At the lower end of a floating pump shaft, one nut clamps the thrust disc and gives two sensors something to read. Depths run down from the end of the disc's hub.

- Shaft: M16 x 1.5 right-hand thread, ending 16 mm down. Seen from above, the shaft turns clockwise at 22,020 rpm.
- Disc hub: Ø24.7 mm outside, Ø18 bore.
- Touchdown bearing: bore Ø25, its lower face 0.2 mm above the hub's end. The nut must stop the shaft there if it rises, with up to 2.3 kN from a stuck magnet.
- Height sensor: inductive, facing up, 17 mm down. It needs a metal face 0.5 mm away.
- Speed sensor: inductive, Ø5, tip at radius 15.2 mm, centred 12.3 mm down. It needs two pulses a turn.
- The nut is tightened from below before the sensors go in.
- One per pump, 400 a year.

Four jobs meet here: clamp, upward stop, height target and speed target. One turned nut of 42CrMo4 does them all, because inductive sensors read steel well.

It is Ø28.8. The upper face therefore reaches past the Ø24.7 hub and under the bearing's inner ring, and meets it after 0.2 mm of rise. They touch over π x (14.4² - 12.5²) = 161 mm², so 2.3 kN presses with only 14 MPa.

The nut is 16.5 mm long and ends 0.5 mm below the shaft, so its own flat face is what the height sensor sees.

Two flats, 24 mm apart and 8 mm high, are milled at the lower end. They pass the speed sensor twice a turn and change its gap from 0.8 to 3.2 mm. They also take a spanner.

With this sense of rotation a right-hand thread tightens during run-up. It also tightens when a touchdown bearing drags on disc or nut. The nut is nickel-plated.

The model, in FreeCAD:

```python
"""Shaft nut. M16 x 1.5, tightened by run-up and by a landing; its face is the axial target and its flats give two pulses a turn"""

import FreeCAD as App
import Part
from FreeCAD import Vector

NUT_H = 16.5


def band(r0, r1, z0, z1):
    outer = Part.makeCylinder(r1, z1 - z0, Vector(0, 0, z0))
    inner = Part.makeCylinder(r0, z1 - z0, Vector(0, 0, z0))
    return outer.cut(inner)


piece = band(8, 14.4, -NUT_H, 0)
for x in (15, -15):
    piece = piece.cut(Part.makeBox(6, 20, 8, Vector(x - 3, -10, -NUT_H)))

result = piece
Part.show(result)
```
